The camera of an inspection drone turns inside a ball of 54 mm radius, and this part is its front, from a flat joint 26 mm ahead of the centre. It holds a round window, 47 mm across and 2 mm thick, in front of a lens that is 31 mm across and ends 44 mm ahead of the centre. At the joint, the rear half offers a 76 mm bore to centre on and four bosses for 2.2 mm tapping screws, at 31 mm sideways and 28 mm up and down from the axis. The aircraft flies in showers and gets knocked about, so the glass shouldn't be the first thing to touch. Make 120 a year.

At 120 a year I sinter it from PA12 powder, which takes the spherical outside and stepped inside without tooling, and paint it.

The glass drops into a 47.6 mm seat and rests on a ledge that leaves 43 mm clear, well outside the lens. Its inner face lies 46.5 mm from the centre, 2.5 mm ahead of the lens. The 56 mm bezel ends at 50 mm, so the glass sits 1.5 mm behind the rim. It is bonded with peelable silicone, which keeps rain out and allows a new window.

At the joint the wall is 11 mm thick, because the screws need it: their heads sink into 5.5 mm wells and bear on 2 mm of nylon. Further forward the sphere closes in on the 72 mm bore, and the wall falls to about 2.4 mm, or 1.9 mm under the 0.5 mm grooves. A 2 mm spigot, 75.4 mm across, guides the part into the rear half with 0.3 mm of play all round; the screws, with 0.1 mm round them in 2.4 mm holes, then centre it. Shallow grooves mark the outside.

CAD program (CadQuery, mm):

```python
"""Ball front."""

import cadquery as cq

CLEAR = {2: 2.4, 2.5: 2.9, 3: 3.4, 4: 4.5, 5: 5.5, 6: 6.6}
BALL_R = 54
SEAM_Y = -26
BALL_SCREW = (31, 28)
BEZEL_D = 56
BEZEL_Y = -50
GLASS_D = 47
COVER_SEAM_X, SEAM_W, SEAM_DEPTH = 30, 0.8, 0.5


def turned(corners):
    """Revolves a half section of corners (r, y) about the y axis."""
    return cq.Workplane("XY").polyline(corners).close().revolve(360, (0, 0, 0), (0, 1, 0))


def four(x, y):
    return [(x, y), (-x, y), (-x, -y), (x, -y)]


def ball_lines():
    """Two grooves that look like the seams of side covers."""
    right = cq.Workplane("YZ").workplane(offset=COVER_SEAM_X).circle(BALL_R + 1).extrude(SEAM_W)
    left = cq.Workplane("YZ").workplane(offset=-COVER_SEAM_X).circle(BALL_R + 1).extrude(-SEAM_W)
    return right.union(left).cut(cq.Workplane("YZ").sphere(BALL_R - SEAM_DEPTH))


front = -BEZEL_Y
seam = cq.Workplane("XZ", origin=(0, SEAM_Y, 0))

ball = (
    cq.Workplane("XZ")
    .sphere(BALL_R)
    .intersect(seam.rect(2 * BALL_R + 10, 2 * BALL_R + 10).extrude(40))
    .cut(ball_lines())
)

bezel = (
    cq.Workplane("XZ")
    .workplane(offset=40)
    .circle(BEZEL_D / 2)
    .extrude(front - 1.2 - 40)
    .faces("<Y")
    .edges()
    .fillet(0.6)
)
lip = (
    cq.Workplane("XZ")
    .workplane(offset=40)
    .circle(BEZEL_D / 2 - 2)
    .extrude(front - 40)
    .faces("<Y")
    .edges()
    .fillet(0.6)
)

cavity = turned([
    (0, SEAM_Y),
    (36, SEAM_Y),
    (36, -37),
    (27, -44),
    (GLASS_D / 2 - 2, -44),
    (GLASS_D / 2 - 2, -(front - 3.5)),
    (GLASS_D / 2 + 0.3, -(front - 3.5)),
    (GLASS_D / 2 + 0.3, -(BALL_R + 1)),
    (0, -(BALL_R + 1)),
])

spigot = turned([(36, SEAM_Y + 2), (37.7, SEAM_Y + 2), (37.7, SEAM_Y), (36, SEAM_Y)])

screw_holes = seam.pushPoints(four(*BALL_SCREW)).circle(CLEAR[2] / 2).extrude(20)
head_holes = (
    seam.workplane(offset=2)
    .pushPoints(four(*BALL_SCREW))
    .circle(5.5 / 2)
    .extrude(18)
)

result = (
    ball.union(bezel.union(lip))
    .cut(cavity)
    .union(spigot)
    .cut(screw_holes)
    .cut(head_holes)
)
```
